Dust has to be kept out of the joint between the flat top of a servo motor's rear housing and the steel plate under its connector hood, in air at up to 40 °C and with traces of oil. The motor heats the joint further: the brake screwed to the same housing can reach 120 °C. In mm from the housing's front edge and centreline, the housing's face is 74.8 wide in front and 72.9 behind, the wider plate covers 31.3 of its depth, and leads pass through a 44 x 17.5 opening that starts 9 back. Metal sleeves 5.04 across hold the faces 0.8 apart at x -12.35, 3.5 back, and at x ±32.6, 24 back; 5,000 gaskets are needed a year.

The gap is fixed at 0.8 mm, so a 1 mm sheet is squeezed by a fifth, enough to seal flat faces. Nitrile stands the oil and lasting heat up to about 100 °C, and a steel-rule die cuts the outline and holes in one stroke. The joint lies between the brake at 120 °C and the air, so its temperature has to be measured at full load; above 100 °C the sheet must be fluorocarbon rubber.

The rubber is only a band along the edge, with about 3.3 mm on the metal; at the rear corners it overhangs the housing's sides by about 0.3 mm. A full sheet would need far more screw force for the same squeeze. The band stays clear of the lead opening, by 0.9 mm at the front sleeve.

At each sleeve the band widens to leave 2 mm of rubber on the inner side of a 5.2 mm hole. The front sleeve is close to the edge: 3.5 - 2.6 = 0.9 mm would remain outside it, a strip that tears. There the hole opens forward into a notch, and the seal runs behind the sleeve without a break.

CAD program (FreeCAD, mm):

```python
"""Neck gasket. A band along the edge of the neck, the housing's flat top, and round its screws, notched at the front one.

y runs back from the hood's front, which lies 8.5 ahead of the housing's front edge; z points down in the motor.
"""

import math

import FreeCAD as App
import Part
from FreeCAD import Vector

GASKET_T = 1
NECK_LAND = 3.3
REAR_AT = 175
NECK_X = (37.4, 36.4)
HOOD_AT = 166.5
HOOD_L = 39.5
BASE_LEDGE = 0.3
LIMITER_HOLE_D = 5.2
HOOD_SCREWS = [(-12.35, 178.5, 69), (32.6, 199, 68), (-32.6, 199, 68)]


def plate(edges):
    """A plate as thick as the gasket, from the edges of its profile."""
    return Part.Face(Part.Wire(edges)).extrude(Vector(0, 0, GASKET_T))


def outline(points):
    """A polygon's plate; the third number at a corner is its radius."""
    corners = []
    for i, (x, y, radius) in enumerate(points):
        corner = Vector(x, y, 0)
        to_last = (Vector(*points[i - 1][:2], 0) - corner).normalize()
        to_next = (Vector(*points[(i + 1) % len(points)][:2], 0) - corner).normalize()
        half = to_last.getAngle(to_next) / 2
        setback = radius / math.tan(half)
        inward = (to_last + to_next).normalize()
        middle = corner + inward * (radius / math.sin(half) - radius)
        corners.append((corner + to_last * setback, middle, corner + to_next * setback))
    edges = []
    for i, (start, middle, end) in enumerate(corners):
        edges.append(Part.Arc(start, middle, end).toShape())
        edges.append(Part.LineSegment(end, corners[(i + 1) % len(corners)][0]).toShape())
    return plate(edges)


def mirrored(points):
    """A symmetric outline from its +x half."""
    return [*points, *((-p[0], *p[1:]) for p in points[::-1] if p[0])]


def tongue(place, width, length):
    """A plate with a round end about place, running length along y from there."""
    x, y = place
    r = width / 2
    a, b = Vector(x - r, y, 0), Vector(x + r, y, 0)
    c, d = Vector(x + r, y + length, 0), Vector(x - r, y + length, 0)
    tip = Vector(x, y - math.copysign(r, length), 0)
    return plate([
        Part.Arc(a, tip, b).toShape(),
        Part.LineSegment(b, c).toShape(),
        Part.LineSegment(c, d).toShape(),
        Part.LineSegment(d, a).toShape(),
    ])


HOOD_HOLES = [(x, z - HOOD_AT) for x, z, _ in HOOD_SCREWS]

front, back, ear = REAR_AT - HOOD_AT, HOOD_L + BASE_LEDGE, LIMITER_HOLE_D + 4
window = outline(mirrored([(NECK_X[0] - NECK_LAND, front + NECK_LAND, 2), (NECK_X[1] - NECK_LAND, back - NECK_LAND, 1)]))
for place, length in zip(HOOD_HOLES, (-ear, ear, ear)):
    window = window.cut(tongue(place, ear, length))

gasket = outline(mirrored([(NECK_X[0], front, 1), (NECK_X[1] + BASE_LEDGE, back, 1)]))
gasket = gasket.cut(window)
for x, y in HOOD_HOLES[1:]:
    gasket = gasket.cut(Part.makeCylinder(LIMITER_HOLE_D / 2, GASKET_T, Vector(x, y, 0)))
gasket = gasket.cut(tongue(HOOD_HOLES[0], LIMITER_HOLE_D, -ear))

result = gasket.removeSplitter()
Part.show(result)
```
